Each lamp in a disinfection tower has a half-round reflector shell that turns about it. A piece at each end of the shell joins it to a hub. One design should serve both ends. Datum: the turning axis, x toward the shell's open side.

- Shell: 50 mm outer radius, with M4 screw ports at 45 mm radius, at ±132 degrees.
- Hubs: M4 threads at 30 mm radius, at -90, 0 and 90 degrees.
- Centring: a 40 mm spigot, passing right through at the lower end and 4 mm tall at the upper.
- The lower one must overhang a drip lip 80 mm across. The upper one turns in a 107 mm hole.
- Load: 3 N m of twist and a 2 kg reflector.
- Strong UV-C light, liquid disinfectant; 3,600 a year.

Everything here lies in one plane, so the piece is a flat disc cut by laser. At 3,600 a year, one pattern for both ends keeps stock and programming simple.

Aluminium 6061 stands the UV-C, and its polished face wipes clean. The thickness is 4.76 mm, so the 4 mm upper spigot ends inside the disc.

At 104 mm across, the disc covers the whole shell end, overhangs the drip lip by 12 mm all round, and clears the 107 mm hole by 1.5 mm. The bore is 40.3 mm, an easy fit on the spigots.

Five 4.5 mm holes take the M4 screws. The two shell screws stand 2 x 45 x sin 132° = 67 mm apart and take the 3 N m as a couple: 3,000 / 67 = 45 N each, which is little for an M4. The three hub holes fill only one half of their circle, so the disc fits its hub one way and the shell always points right.

The part in CadQuery (millimetres):

```python
"""End disc."""

import math

import cadquery as cq

PLATE = 4.76
CLEAR = {3: 3.4, 4: 4.5, 5: 5.5, 6: 6.6, 8: 9}
PORT_R = 45
PORT_ANGLE = 132
DISC_D, DISC_BORE, HUB_SCREW_R = 104, 40.3, 30


def turned(radius, angle):
    return radius * math.cos(math.radians(angle)), radius * math.sin(math.radians(angle))


PORTS = [turned(PORT_R, side * PORT_ANGLE) for side in (1, -1)]
DISC_HOLES = [turned(HUB_SCREW_R, angle) for angle in (-90, 0, 90)]  # clear of the mirror; a disc fits its hub one way only

disc = (
    cq.Workplane("XY")
    .circle(DISC_D / 2)
    .circle(DISC_BORE / 2)
    .pushPoints(DISC_HOLES + PORTS)
    .circle(CLEAR[4] / 2)
    .extrude(PLATE)
)

result = disc
```
